The rear half of a three-pole air circuit breaker's casing (1600 A, 690 V) holds the terminals and closes the backs of the pole rooms against hot arc gas; 3,000 are needed a year. Measured from the centre line, back from the joint with the front half and up from the floor, the poles stand at 0 and ±90 in rooms 75 mm wide; contact carriers turn in the joint on 11.8 mm trunnions at height 160; copper bars 25 thick leave at the back at heights 225 (58 wide) and 130 (50 wide), the lower ones through transformers 73 × 48 that lie 28 to 60 back; steel side plates stand at ±152, with M6 tie bolts at ±143.5, heights 79 and 266. Four M6 screws at ±45, heights 145 and 256, hold the front half. Each side plate has two M6 screws (22 back at height 66, 60 back at 193) and two M4 (36 back at 207, 60 back at 219). Each bar's clamps take four M6 screws, 18 to either side of its middle and 26.5 above and below. Arc chutes drop into the rooms down to height 246; the transformers' leads run down through the rooms' floors and across at height 76; a steel rail behind is bolted up under the casing by two M6 screws at ±45, 16 back. Fitters may push any bar sideways with 2 kN, 104 back, and a 12 kV impulse asks for 14 mm between poles.

Live copper, arc heat and three poles in register ask for one insulating piece that doesn't soften. It is compression moulded in SMC, a glass-filled thermoset, with 0.5° of draft and slides for the holes and slots in its flanks, top and underside.

The rear wall runs from 29 to 80 behind the joint, so an upper bar's opening is 51 mm deep, but slots beside it leave webs only about 3 mm thick over the front 41.5 mm. While these hold, a push of 2 kN puts 2 × 75/51 = 2.9 kN on the opening's rear edge and 2 × 24/51 = 0.9 kN on a web's front edge. If a web breaks, only 9.5 mm are left, and the rear edge sees 2 × 33.5/9.5 = 7.1 kN. Lower down, the transformer's pocket and the coring leave only 13.5 mm, and the edge sees 2 × 37.5/13.5 = 5.6 kN. Upper and lower openings both need a test. The upper openings taper from 0.6 of play a side in front to about 0.15 at the rear, which locates the bars.

Partitions are 15 thick. Grooves 11 deep take the front half's tongues, so neither gas nor surface current finds a straight way between poles. The notches for the transformers' leads, 6 × 8 mm in each room's floor, must be filled with glue round the leads, or gas gets to the next pole beneath the partitions. The joint cuts the trunnions' seats in half, and the carriers simply lie in. Ears 14 thick take the tie bolts; brass inserts take the other screws.

The model, in CadQuery:

```python
"""Rear casing. x = 0 on the centre line; y runs to the back, with the joint at y = 146; z = 0 on the floor."""

import math
import cadquery as cq

DRAFT = 0.5
LEAN = math.tan(math.radians(DRAFT))
SIDES = (-1, 1)


def polar(r, angle, centre=(0, 0)):
    return centre[0] + r * math.cos(math.radians(angle)), centre[1] + r * math.sin(math.radians(angle))


def heading(a, b):
    return math.degrees(math.atan2(b[1] - a[1], b[0] - a[0]))


def wide(size, middle=0):
    return middle - size / 2, middle + size / 2


def inset(pair, by):
    return pair[0] + by, pair[1] - by


WIDTH, HEIGHT = 362, 395
PLATE = 3  # thickness of the side plates and the rail; also the rail's bend radius
SIDE_X = 155
SIDE_IN = SIDE_X - PLATE
POLE_PITCH = 90
POLES = (-POLE_PITCH, 0, POLE_PITCH)
PARTITIONS = (-POLE_PITCH / 2, POLE_PITCH / 2)
CASE_X, CASE_Z = 136.5, (30, 318)
CASE_SPLIT = 146
CASE_FLANGE = 196
CASE_BACK = 226
CAVITY, CAVITY_Y, CAVITY_FLOOR = 75, (85, 175), 97
EAR_BACK = 210
EARS_Z = (60, 293)
RAIL_Y = 180
RAIL_Z = (48.5, 66.5)
RAIL_SEAT_Z, RAIL_TOE_Y, RAIL_SCREW_Y = RAIL_Z[0] + PLATE, 153, 162  # the rail's foot lies in a rebate under the casing, and is bolted from below
CASE_SHELF, COOLING_SLOTS = 264, [x + k * 17 for x in POLES for k in (-1, 0, 1)]
COOLING_SLOT = (5, (RAIL_Y + 1, 208), 6)  # width, y, depth: they are blind, with 4 of wall to the pole rooms' coring, so that arc gas leaves by the chutes only
COOLING_RISER = (9, 1.2)  # each slot runs on up the wall: height, depth
TIE_X = 143.5
TIE_Z = (79, 266)
TIES = [(s * TIE_X, z) for s in SIDES for z in TIE_Z]
PARTITION_SCREW_Z = (145, 256)
SIDE_SCREWS, SMALL_SIDE_SCREWS = [(86, 60), (116, 169), (131, 285), (168, 66), (206, 193)], [(86, 243), (182, 207), (206, 219)]  # M6, M4
SIDE_BOSSES = SIDE_SCREWS + SMALL_SIDE_SCREWS
SIDE_FRAME_BACK, SIDE_FRAME_Z, SIDE_FRAME_BEVEL = 222, (102, 245), 18
SIDE_POCKET = ((200, 218), (201, 212))  # cored from the side, between two bosses
INSERTS = {6: (8, 10), 4: (5.6, 8)}  # thread: outside, length
INSERT_ROOM = 1.5  # under an insert, for the screw's tip
TONGUE_X, TONGUE_W, TONGUES_Z = 131.7, 3, ((40, 148), (172, 276))  # they locate the halves and stop arc gas
LAP, LAP_W, LAP_WEB, LAP_Z, LAP_NECK = 11, 10, 2.8, (90, 282), 18  # the partitions interlock: 14 of creepage to a casing screw, 37 from pole to pole, but 25 at the trunnions
LEAD_Z = 76
UPPER_Z, LOWER_Z = 225, 130
BAR_T = 25
UPPER_W = 58
LOWER_W = 50
CLAMP_SCREW = (18, 26.5)
CT_Y = (174, 206)
CT_SIZE = (73, 48)
CARRIER_PIVOT = (CASE_SPLIT, 160)
TRUNNION = 12
HORN_T = 3
HORN_W = (20, 14)
HORN_SCREW_Y = 170.5
CHUTE_Z = (246, CASE_Z[1])


def closed(arcs):
    """A wire from corners given as (start, middle, end) of an arc, or one point, joined by lines."""
    end = arcs[0][0]
    outline = cq.Workplane("XY").moveTo(*end)
    for arc in arcs:
        if math.dist(end, arc[0]) > 1e-6:
            outline = outline.lineTo(*arc[0])
        if len(arc) == 3:
            outline = outline.threePointArc(arc[1], arc[2])
        end = arc[-1]
    return outline.close().val()


def belt(*nodes):
    """The outline that runs anticlockwise round (centre, radius) nodes; a negative radius is a hollow."""
    normals = [heading(a, b) - math.degrees(math.acos((ra - rb) / math.dist(a, b))) for (a, ra), (b, rb) in zip(nodes, nodes[1:] + nodes[:1])]
    arcs = []
    for k, (centre, r) in enumerate(nodes):
        sweep = (normals[k] - normals[k - 1]) % 360 - (360 if r < 0 else 0)
        arcs.append([polar(r, normals[k - 1] + sweep * f, centre) for f in (0, 0.5, 1)] if r else [centre])
    return closed(arcs)


def rounded(*corners):
    """A polygon of (u, v) or (u, v, radius) corners."""
    arcs = []
    for k, corner in enumerate(corners):
        point, r = corner[:2], sum(corner[2:])
        come, go = heading(corners[k - 1], point), heading(point, corners[(k + 1) % len(corners)])
        bend = (go - come + 180) % 360 - 180
        start = polar(-r * math.tan(math.radians(abs(bend) / 2)), come, point)
        inward = come + math.copysign(90, bend)
        arcs.append([polar(-r, inward + bend * f, polar(r, inward, start)) for f in (0, 0.5, 1)] if r else [point])
    return closed(arcs)


def mirrored(*half):
    """Corners of an outline that is symmetric about u = 0, from those of its right half."""
    return [*half, *[(-c[0], *c[1:]) for c in half[::-1]]]


def rect(us, vs, r=0):
    return rounded((us[0], vs[0], r), (us[1], vs[0], r), (us[1], vs[1], r), (us[0], vs[1], r))


def handed(s, a, b):
    return s * a, s * b


def prism(axis, wires, start, end, draft=0):
    """Extrudes sections along x (drawn in y, z), y (x, z) or z (x, y); with draft they narrow toward the end."""
    name, way = {
        "x": ("YZ", cq.Vector(1, 0, 0)),
        "y": ("XZ", cq.Vector(0, 1, 0)),
        "z": ("XY", cq.Vector(0, 0, 1)),
    }[axis]
    place = cq.Plane.named(name, way * start).location
    solids = []
    for wire in wires if isinstance(wires, list) else [wires]:
        face = cq.Face.makeFromWires(wire.moved(place))
        solids.append(cq.Solid.extrudeLinear(face, way * (end - start), draft))
    return cq.Workplane("XY").newObject(solids)


def discs(d, *centres):
    return [cq.Wire.makeCircle(d / 2, cq.Vector(*centre), cq.Vector(0, 0, 1)) for centre in centres]


FRONT = (0, -1, 0)
REAR = (0, 1, 0)
DOWN = (0, 0, -1)
SIDE_SEATS = [((s * SIDE_IN, y, z), (s, 0, 0)) for s in SIDES for y, z in SIDE_SCREWS]
CLAMP_SEATS = [((x + s * CLAMP_SCREW[0], CASE_BACK, z + k * CLAMP_SCREW[1]), REAR) for x in POLES for z in (UPPER_Z, LOWER_Z) for k in SIDES for s in SIDES]
PARTITION_SEATS = [((x, CASE_SPLIT + LAP, z), FRONT) for x in PARTITIONS for z in PARTITION_SCREW_Z]
RAIL_SEATS = [((x, RAIL_SCREW_Y, RAIL_SEAT_Z), DOWN) for x in PARTITIONS]
REAR_SEATS = CLAMP_SEATS + RAIL_SEATS + PARTITION_SEATS + [seat for seat in SIDE_SEATS if seat[0][1] > CASE_SPLIT]
SMALL_SEATS = [((s * SIDE_IN, y, z), (s, 0, 0)) for s in SIDES for y, z in SMALL_SIDE_SCREWS]
SMALL_REAR_SEATS = [seat for seat in SMALL_SEATS if seat[0][1] > CASE_SPLIT]


def insert_holes(thread, seats):
    """Tapered, so that the knurl bites from 4 under the mouth."""
    outside, length = INSERTS[thread]
    bottom, mouth = [outside / 2 + LEAN * (4 - depth) for depth in (length + INSERT_ROOM, -INSERT_ROOM)]
    cones = []
    for point, way in seats:
        way = cq.Vector(*way)
        foot = cq.Vector(*point) - way * (length + INSERT_ROOM)
        cones.append(cq.Solid.makeCone(bottom, mouth, length + 2 * INSERT_ROOM, foot, way))
    return cq.Workplane("XY").newObject(cones)


def between_bosses(low, high, bosses, size=14):
    """The stretches from low to high that are cored out between bosses."""
    ends = [low, *[end for z in sorted(bosses) for end in wide(size, z)], high]
    return [pair for pair in zip(ends[::2], ends[1::2]) if pair[1] - pair[0] > 7]


def cavity_section(x):
    """A pole's room, open at the top, with the ledges that carry the arc chute."""
    w, ledge = CAVITY / 2, CHUTE_Z[0] - 0.5
    section = rounded(*mirrored((w, CAVITY_FLOOR, 3), (w, ledge - 4), (w - 4, ledge - 4), (w - 4, ledge), (w, ledge), (w, CASE_Z[1] + 5)))
    return section.moved(cq.Location((x, 0, 0)))


def side_bosses(root, low, high):
    """Bosses for the side plates' screws that lie between low and high; they taper away from the root."""
    bosses = cq.Workplane("XY")
    for y, z in SIDE_BOSSES:
        if low < y < high:
            foot = math.copysign(7 + 2 * LEAN * abs(y - root), y - root)
            for s in SIDES:
                bosses.add(prism("x", belt(((y, z), 7), ((root, z + foot), 0), ((root, z - foot), 0)), *handed(s, 134, SIDE_IN)))
    return bosses


def tongues():
    return [rect(wide(TONGUE_W, s * TONGUE_X), zs, 1) for s in SIDES for zs in TONGUES_Z]


def laps(play, top):
    """The partitions' tongues, which narrow to a web between the carriers' trunnions."""
    w, web, (low, high) = LAP_W / 2 + play, LAP_WEB / 2 + play, wide(LAP_NECK - 2 * play, CARRIER_PIVOT[1])
    section = rounded(*mirrored((w, LAP_Z[0] - play), (w, low), (web, low), (web, high), (w, high), (w, top)))
    return [section.moved(cq.Location((x, 0, 0))) for x in PARTITIONS]


def trunnion_seats():
    seats = cq.Workplane("XY")
    for x in POLES:
        seats.add(prism("x", discs(TRUNNION, CARRIER_PIVOT), *wide(CAVITY + 12, x)))
    return seats


def side_frames():
    """Behind the side plates' flanges: bevelled like the plates, cored from the front, with the tie bolts' ears between ribs and gussets."""
    (low, high), back, bevel = SIDE_FRAME_Z, SIDE_FRAME_BACK, SIDE_FRAME_BEVEL
    ears = ((EARS_Z[0], low - 1), (high + 1, EARS_Z[1]))
    return (
        prism("y", rect((134, SIDE_IN), (low - 4, high + 4)), CASE_FLANGE, back, DRAFT)
        .cut(prism("x", [rounded((back, z + k * bevel), (back - bevel - 5, z - 5 * k), (back, z - 5 * k)) for z, k in ((low, 1), (high, -1))], 133, SIDE_X))
        .union(prism("y", [rect((134, SIDE_X), zs, 2) for zs in ears], CASE_FLANGE, EAR_BACK, DRAFT))
        .union(prism("y", [rect((134, 150), wide(3.5, z + k * 15)) for z in TIE_Z for k in SIDES] + [rect(wide(5, TIE_X), (TIE_Z[1] + 15, EARS_Z[1] - 1))], EAR_BACK, back, DRAFT))
        .cut(prism("x", rounded((EAR_BACK, EARS_Z[1] - 1), (back + 1, TIE_Z[1] + 16.5), (back + 1, EARS_Z[1])), 133, SIDE_X))
        .cut(prism("y", [rect((139, 148), zs, 2) for zs in between_bosses(low + bevel, high - bevel, [z for y, z in SIDE_BOSSES if y > RAIL_Y], 16)], CASE_FLANGE, back - 5, DRAFT))
        .cut(prism("x", rect(*SIDE_POCKET, 2), SIDE_IN, CASE_X, DRAFT))
        .mirror("YZ", union=True)
    )


low, sill, shelf, top, rib, core = CASE_Z[0], 86, CASE_SHELF, 283, CASE_BACK + 8, CASE_BACK - 13.5

# top and bottom lean away from the rail's face, the flanks from the flanges
casing = (
    prism("y", rect(wide(2 * SIDE_IN), (low, top)), RAIL_Y, CASE_SPLIT, DRAFT)
    .union(prism("y", rect(wide(2 * SIDE_IN), (sill, shelf)), RAIL_Y, CASE_BACK, DRAFT))
    .union(prism("y", [rect(handed(s, 132.5, SIDE_IN), inset(EARS_Z, -0.5)) for s in SIDES], RAIL_Y, CASE_FLANGE, DRAFT))
    .intersect(prism("z", rounded(*mirrored(*[(CASE_X - LEAN * abs(y - CASE_FLANGE), y) for y in (CASE_SPLIT, CASE_FLANGE, CASE_BACK)])), 0, HEIGHT))
    .cut(prism("x", rounded((RAIL_TOE_Y - 2, low), (RAIL_Y + 1, low), (RAIL_Y + 1, RAIL_SEAT_Z + PLATE), (RAIL_Y + 1 - PLATE, RAIL_SEAT_Z), (RAIL_TOE_Y - 1.5, RAIL_SEAT_Z, 1)), *wide(WIDTH)))
    .union(prism("y", tongues(), CASE_SPLIT, CASE_SPLIT - TONGUE_W, DRAFT))
    .cut(prism("y", laps(0.2, top + 1), CASE_SPLIT, CASE_SPLIT + LAP, DRAFT))
    .union(side_frames())
)

# ribs between the poles, grooved for phase barriers, and the creepage ribs between the terminals
casing = (
    casing
    .union(prism("y", [rect(wide(10, x), (70, 280)) for x in (*PARTITIONS, -131, 131)], RAIL_Y - 1, rib, DRAFT))
    .union(prism("y", [rect(wide(256), wide(3.5, z)) for z in (sill + 2.5, 170, 182)], CASE_BACK - 1, rib - 3, DRAFT))
    .cut(prism("y", [rect(wide(3, x), (66, 284)) for x in (*PARTITIONS, -131, 131)], rib, CASE_BACK + 1, DRAFT))
    .cut(prism("y", [rect(wide(70, x), (172.2, 179.8), 1) for x in POLES], CASE_BACK, core + 4, DRAFT))
    .cut(prism("y", [rect(wide(18, x), wide(6, 182)) for x in POLES], rib, CASE_BACK + 1, DRAFT))
    .cut(prism("x", rounded((rib - 9, 281), (rib + 1, 271), (rib + 1, 281)), -CASE_X - 1, CASE_X + 1))
)

# lugs behind the arc chutes
lugs = [rounded(*mirrored((15, -1), (9, 11, 2))).moved(cq.Location((x, top, 0))) for x in PARTITIONS]
lugs += [rounded((s * 121, top - 1), (s * 135, top - 1), (s * 135, top + 11), (s * 127, top + 11, 2)) for s in SIDES]
lugs += [rect(wide(20, x + k * 14), (top - 1, top + 3)) for x in POLES for k in SIDES]
casing = casing.union(prism("y", lugs, RAIL_Y, CAVITY_Y[1], DRAFT))

# pole rooms, transformer pockets and coring
casing = (
    casing
    .cut(prism("y", [cavity_section(x) for x in POLES] + [rect(wide(CAVITY, x), (RAIL_SEAT_Z + 6, CAVITY_FLOOR - 6), 3) for x in POLES], CASE_SPLIT, CAVITY_Y[1], DRAFT))
    .cut(prism("y", [rect(wide(CT_SIZE[0] + 1, x), wide(CT_SIZE[1] + 1, LOWER_Z), 4) for x in POLES], CAVITY_Y[1], CT_Y[1], DRAFT))
    .cut(prism("y", [rect(wide(72, x), zs, 2) for x in POLES for zs in ((160, 207), (CHUTE_Z[0], shelf - COOLING_SLOT[2] - 4))], CAVITY_Y[1], core, DRAFT))
    .cut(prism("y", [rect(wide(6, x), zs, 2) for x in PARTITIONS for zs in between_bosses(sill + 5, shelf - 5, (*PARTITION_SCREW_Z, CARRIER_PIVOT[1]))], CASE_SPLIT, core + 6, DRAFT))
    .cut(prism("y", [rect(wide(6, x), zs, 2) for x in PARTITIONS for zs in ((RAIL_SEAT_Z + INSERTS[6][1] + 5, sill), (shelf + 1, top - 5))], CASE_SPLIT, CAVITY_Y[1], DRAFT))
    .cut(prism("y", [rect(wide(HORN_W[0] + 3, x), (UPPER_Z, UPPER_Z + BAR_T / 2 + HORN_T + 1)) for x in POLES], CAVITY_Y[1], HORN_SCREW_Y + 8, DRAFT))
    .cut(prism("z", [rect(wide(COOLING_SLOT[0], x), COOLING_SLOT[1], 1) for x in COOLING_SLOTS], shelf, shelf - COOLING_SLOT[2], 2 * DRAFT))
    .cut(prism("y", [rect(wide(COOLING_SLOT[0], x), (shelf + 0.5, shelf + COOLING_RISER[0]), 1) for x in COOLING_SLOTS], RAIL_Y, RAIL_Y - COOLING_RISER[1], DRAFT))
    .cut(prism("y", [rect(wide(w + 1.2, x), wide(BAR_T + 1.2, z)) for x in POLES for w, z in ((UPPER_W, UPPER_Z), (LOWER_W, LOWER_Z))], CAVITY_Y[1], CASE_BACK, DRAFT))
    .cut(prism("y", [rect(wide(20, x + k * 25), (CAVITY_FLOOR + 0.5, LOWER_Z + CT_SIZE[1] / 2 - 0.5), 1.5) for x in POLES for k in (-1, 0, 1)], CAVITY_Y[1], core, DRAFT))
    .cut(prism("y", [rect(wide(4.5, x + s * 34.7), (200, CHUTE_Z[0] - 5.5), 1.5) for x in POLES for s in SIDES], CAVITY_Y[1], core + 4, DRAFT))
    .cut(prism("y", [rect(wide(2.8, x), (PARTITION_SCREW_Z[0] - 3, CARRIER_PIVOT[1] + 3), 1) for x in PARTITIONS], CASE_BACK + 1, CT_Y[1] - 3, DRAFT))
    .cut(prism("y", [rect(wide(6, x), (CAVITY_FLOOR - 8, CAVITY_FLOOR + 2)) for x in POLES], CASE_SPLIT, CASE_SPLIT + 8, DRAFT))
    .cut(prism("y", [rect(wide(POLE_PITCH - CAVITY + 2, x), wide(12, LEAD_Z)) for x in PARTITIONS], CASE_SPLIT, CASE_SPLIT + 16, DRAFT))
)
for s in SIDES:
    casing = casing.union(prism("x", discs(14.5, *[at for at in SIDE_SCREWS if CASE_SPLIT < at[0] < RAIL_Y]), *handed(s, 134, SIDE_IN), DRAFT))
casing = (
    casing
    .union(side_bosses(CASE_FLANGE + 1, RAIL_Y, CASE_FLANGE))
    .cut(trunnion_seats())
    .cut(prism("y", discs(7, *TIES), CASE_FLANGE, EAR_BACK, DRAFT))
    .cut(insert_holes(6, REAR_SEATS))
    .cut(insert_holes(4, SMALL_REAR_SEATS))
)

result = casing
```
